Spray tank for a drone: 16 L, 300 a year.

Datum: the ground under the aircraft's centre; x aft, z up. It rests on 20 mm cross tubes at x = ±60, tops at z = 160. A nozzle clamp on the rear one, 24 mm wide at y = 0, reaches x = 82, z = 164. The body's underside is at z = 422; between lies a 6 kg battery, 120 wide, 75 high.

M4 points:
- hangers (±60, ±134, 287), facing up the legs, which splay 24°; each boss is 10 mm wide, 24 long
- pump, underneath: x = -154 and -106, y = ±32
- straps, on top: (±85, ±66), (-153, ±102)

Legs, 18 mm, run at x = ±60 from y = ±104 at the body to ±225 at z = 150. Folded arms hang on the diagonals, 80 wide, from 300 out; the rear left one leans in 8°, to 250 out at its lower end. Folded booms stand beside the tank at x = 0, and their tip nozzles point inward, to y = ±123 at z = 170 to 190.

Fillers, clear of a 282 mm square cover, and a bottom outlet take S56 x 4 caps. The moulder can't place inserts.

A hollow this irregular, at 300 a year, suits rotational moulding in HDPE, which stands crop chemicals. The wall is 2.5 mm.

Volume goes where nothing else is. Behind the legs, wings widen the tank to 538 mm between the hanging arms, and carry a filler on each side at y = ±229, clear of the cover. A sump drops 52 mm between the cross tubes, so the outlet sits lowest. The top has a channel at z = 333, 89 mm under the body, for the battery. Scoops make room for the hangers, and a recess for the nozzle clamp.

Screw points are blind pockets, 5 mm wide and 9 deep, with the wall closed behind them. Brass inserts go in hot afterwards, and no leak path opens.

The necks are moulded shut, then bored to 40 mm, which leaves a flat lip for the gasket. Their threads stop short of the mould's seams. Capacity is about 16.4 L by estimate, with both fillers open; a test fill must confirm it.

CAD program (CadQuery, mm):

```python
"""Tank. One unbroken wall. Each neck's lid is bored out, which leaves a flat lip for the gasket."""

from math import cos, radians, sin, tan
import cadquery as cq

BODY_Z = 422  # underside of the lower plate
LEG_X = 60
LEG_SPLAY = 24
SKID_Y = 285
SLEEVE_D = 29
SKID_Z = SLEEVE_D / 2
LEG_SPAN = (BODY_Z - SKID_Z) / cos(radians(LEG_SPLAY))
LEG_TOP_Y = SKID_Y - LEG_SPAN * sin(radians(LEG_SPLAY))
HANGER_DEPTH = 136
HANGER_REACH = 27
CROSS_DEPTH = 298
BOOM_D = 20
SIDES = {"left": 0, "right": 180}
TANK_WALL, TANK_EDGE_R, TANK_HOLLOW_R = 2.5, 6, 4
CHANNEL_Z, SHOULDER_Z, FILLER_Z, SUMP_Z = 333, 350, 362, 108
FLOOR_Z = BODY_Z - CROSS_DEPTH * cos(radians(LEG_SPLAY)) + BOOM_D / 2  # the floor rests on the two cross tubes
GROOVE, GROOVE_TO = [(10, 302), (14, CHANNEL_Z)], 10
TANK_SECTION = [(78, CHANNEL_Z), (85, SHOULDER_Z), (176, SHOULDER_Z), (192, FILLER_Z),
                (275, FILLER_Z), (275, 344.5), (60, 219)]
BELLY, BELLY_R, BELLY_FROM, BELLY_FLARE = [(120, 290), (109, 218), (41, SUMP_Z)], 120, 180, 6  # it widens toward the front, for 16 L in all
TANK_PLAN = [(-187, 100), (-157, 166), (95, 166), (95, 269), (159, 269), (174, 218)]
WING_R = 20
SUMP_WALL = [(38, SUMP_Z - 4), (42, FLOOR_Z)]  # the sump hangs between the cross tubes
TANK_SIDE = [(-191, 380), (-191, 250), (-186, FLOOR_Z), *[(-x, z) for x, z in SUMP_WALL[::-1]], *SUMP_WALL, (138, FLOOR_Z), (177, 290), (177, 380)]
WAIST = dict(start=-96, length=191, outline=[(109, 358), (165, 254), (300, 254), (300, 358)])
CHEEK = dict(start=-200, length=112, outline=[(128, 352), (175, 312), (300, 312), (300, 352)])
SCOOP_W, SCOOP_BACK = 34, 37
BLISTER_W, BLISTER_TO, BLISTER_H = 44, 92, 14  # room in the floor for the centre nozzle's clamp
FILLER_X, FILLER_Y, OUTLET_X = 131, 229, 0
NECK_D, NECK_H, NECK_BORE, NECK_R = 52.4, 20, 40, 3
THREAD_D = 56
THREAD_PITCH = 4
THREAD_FROM = 7
THREAD_TURNS = 2
THREAD_GAP = 20
THREAD_CREST = 1
THREAD_FLANKS = (10, 30)
INSERT_D = 5
POCKET_L = 9
BATTERY_INSERTS = [(x, y) for x in (-85, 85) for y in (-66, 66)]
SHOULDER_INSERTS = [(-153, y) for y in (-102, 102)]
PUMP_X = -130
PUMP_FEET = (24, 32)


def outline(points, radius=0, rounded=None):
    """A flat face; `rounded` tells which of its corners get the radius."""
    turn = sum(a[0] * b[1] - b[0] * a[1] for a, b in zip(points, points[1:] + points[:1]))
    corners = [cq.Vector(*p) for p in (points if turn > 0 else points[::-1])]
    face = cq.Face.makeFromWires(cq.Wire.makePolygon(corners, close=True))
    if radius:
        face = face.fillet2D(radius, [v for v in face.Vertices() if rounded(v)])
    return face


def prism(plane, start, length, face, both=False, direction=None):
    """A face laid on a plane, `start` along its normal, and extruded."""
    base = cq.Workplane(plane).workplane(offset=start).plane
    face = face.moved(cq.Location(base))
    path = (direction or base.zDir) * length
    solid = cq.Workplane(obj=cq.Solid.extrudeLinear(face, path))
    if both:
        solid = cq.Workplane(obj=cq.Solid.extrudeLinear(face, path * -1)).union(solid)
    return solid


def turning(points, corner, radius):
    """A profile turned about Z, with one of its corners rounded."""
    section = (
        cq.Sketch()
        .polygon([*points, points[0]])
        .vertices(cq.NearestToPointSelector((*corner, 0)))
        .fillet(radius)
    )
    return cq.Workplane("XZ").placeSketch(section).revolve(360, (0, 0, 0), (0, 1, 0))


def placed(part, places):
    """A copy of a part at each place."""
    return cq.Workplane("XY").newObject([part.val().moved(place) for place in places])


def creases(part, hollow=False):
    """The sharp edges of a solid: all, or only its hollow ones."""
    solid = part.val()
    sharp = []
    for edge in solid.Edges():
        middle = edge.positionAt(0.5)
        n = [face.normalAt(middle) for face in edge.ancestors(solid, "Face").Faces()]
        if len(n) == 2 and n[0].dot(n[1]) < 0.9995:
            if not hollow or solid.isInside(middle + (n[0] - n[1]).normalized() * 0.5):
                sharp.append(edge)
    return part.newObject(sharp)


def leg(side, x, depth):
    """On a leg's axis: z runs up the leg, y points inward."""
    return (
        cq.Location((0, 0, 0), (0, 0, 1), side)
        * cq.Location((x, -LEG_TOP_Y, BODY_Z), (1, 0, 0), -LEG_SPLAY)
        * cq.Location((0, 0, -depth))
    )


LEGS = [(side, x) for side in SIDES.values() for x in (-LEG_X, LEG_X)]
HANGER_INSERTS = [leg(side, x, HANGER_DEPTH) * cq.Location((0, HANGER_REACH, 0)) for side, x in LEGS]
PUMP_INSERTS = [cq.Location((PUMP_X + u * PUMP_FEET[0], v * PUMP_FEET[1], FLOOR_Z), (1, 0, 0), 180) for u in (-1, 1) for v in (-1, 1)]
TOP_INSERTS = [cq.Location((x, y, CHANNEL_Z)) for x, y in BATTERY_INSERTS] + [cq.Location((x, y, SHOULDER_Z)) for x, y in SHOULDER_INSERTS]
TANK_INSERTS = HANGER_INSERTS + PUMP_INSERTS + TOP_INSERTS
NECKS = [
    cq.Location((FILLER_X, -FILLER_Y, FILLER_Z)),
    cq.Location((FILLER_X, FILLER_Y, FILLER_Z)),
    cq.Location((OUTLET_X, 0, SUMP_Z), (1, 0, 0), 180),
]


def belly_flank(side):
    """One flank of the belly, which runs outward toward the front."""
    points = [(side * y, z) for y, z in BELLY + [(-200, BELLY[-1][1]), (-200, BELLY[0][1])]]
    face = outline(points, BELLY_R, lambda v: abs(v.Y - BELLY[1][1]) < 0.01)
    flare = radians(BELLY_FLARE)
    return prism("YZ", BELLY_FROM, 400, face, direction=cq.Vector(-cos(flare), side * sin(flare), 0))


def tank_body():
    """The tank's outside, without its necks and inserts."""
    body = prism("YZ", 0, 250, outline(TANK_SECTION + [(-y, z) for y, z in TANK_SECTION[::-1]]), both=True)
    body = body.union(belly_flank(1).intersect(belly_flank(-1)))
    plan = outline(TANK_PLAN + [(x, -y) for x, y in TANK_PLAN[::-1]], WING_R, lambda v: abs(v.Y) > FILLER_Y)
    body = body.intersect(prism("XY", 0, BODY_Z, plan))
    body = body.intersect(prism("XZ", 0, 300, outline(TANK_SIDE), both=True))
    body = body.cut(prism("YZ", GROOVE_TO, 250, outline(GROOVE + [(-y, z) for y, z in GROOVE[::-1]])))
    for cut in (WAIST, CHEEK):
        for side in (-1, 1):
            body = body.cut(prism("YZ", cut["start"], cut["length"], outline([(side * y, z) for y, z in cut["outline"]])))
    scoop = cq.Workplane("XY").box(SCOOP_W, 50, 100, centered=(True, False, False)).translate((0, SCOOP_BACK - 50, 0))
    body = body.cut(placed(scoop, [leg(side, x, HANGER_DEPTH) for side, x in LEGS]))
    (x0, z0), (x1, z1) = SUMP_WALL
    wall = [(x0 + (x1 - x0) * (z - z0) / (z1 - z0), z) for z in (FLOOR_Z - BLISTER_H, FLOOR_Z + BLISTER_H)]
    blister = outline(wall + [(BLISTER_TO - 2, wall[1][1]), (BLISTER_TO + 2, wall[0][1])])
    body = body.cut(prism("XZ", 0, BLISTER_W / 2, blister, both=True))
    body = creases(body, hollow=True).fillet(TANK_HOLLOW_R)
    return creases(body).fillet(TANK_EDGE_R).clean()


def tank_inside(body):
    """The room that the wall leaves in the body."""
    for tolerance in (0.0001, 0.001, 0.01):
        try:
            shells = body.solids().val().shell([], -TANK_WALL, tolerance).Shells()
        except Exception:
            continue
        inside = min(shells, key=lambda shell: shell.BoundingBox().DiagonalLength)
        return cq.Workplane(obj=cq.Solid.makeSolid(inside))
    raise ValueError("the tank's wall cannot be offset")


def buttress(start, span, play=0):
    """A neck's ridge, `span` degrees long from `start`, with its steep flank below, which holds the cap. `play` is for a cap's groove, and stays 0 here."""
    root, crest = NECK_D / 2 - 0.3, THREAD_D / 2 + play
    under, over = [[(THREAD_D / 2 - r) * tan(radians(flank)) for r in (root, crest)] for flank in THREAD_FLANKS]
    low, high = -play / 10, THREAD_CREST + play
    ridge = (
        cq.Workplane("XZ")
        .polyline([(root, low - under[0]), (crest, low - under[1]), (crest, high + over[1]), (root, high + over[0])])
        .close()
        .sweep(cq.Wire.makeHelix(THREAD_PITCH, THREAD_PITCH * span / 360, crest), isFrenet=True)
    )
    return ridge.rotate((0, 0, 0), (0, 0, 1), start).translate((0, 0, THREAD_FROM + THREAD_PITCH * start / 360))


def neck(inset=0):
    """A neck as the mould leaves it, shut; with an inset, the room inside it."""
    radius, top = NECK_D / 2 - inset, NECK_H - inset
    return turning(
        [(0, -TANK_WALL - 1), (radius + 2, -TANK_WALL - 1), (radius, 1 - TANK_WALL), (radius, top), (0, top)],
        (radius, top),
        NECK_R - inset / 2,
    )


def insert_boss():
    """The wall that melts on round a pin of the mould, and shuts the insert's pocket off from the liquid."""
    radius, tip = INSERT_D / 2 + TANK_WALL, -POCKET_L - TANK_WALL
    return turning(
        [(0, -1), (radius + 1.2, -1), (radius + 1.2, 0.5 - TANK_WALL), (radius, -TANK_WALL - 0.7), (radius, tip), (0, tip)],
        (radius, tip),
        3.4,
    )


def tank_form(body):
    """The tank's outside, as the mould and its pins have it."""
    form = body.union(placed(neck(), NECKS))
    for half in range(2 * THREAD_TURNS):
        ridge = buttress(180 * half + THREAD_GAP / 2, 180 - THREAD_GAP)  # they stop short of the neck mould's seams
        form = form.union(placed(ridge, NECKS))
    pocket = cq.Workplane("XY").circle(INSERT_D / 2).extrude(-POCKET_L)
    return form.cut(placed(pocket, TANK_INSERTS))


body = tank_body()
room = (
    tank_inside(body)
    .union(placed(neck(TANK_WALL), NECKS))
    .cut(placed(insert_boss(), TANK_INSERTS))
)
bore = cq.Workplane("XY", origin=(0, 0, NECK_H - 2 * TANK_WALL)).circle(NECK_BORE / 2).extrude(4 * TANK_WALL)
tank = tank_form(body).cut(room).cut(placed(bore, NECKS))

result = tank
```
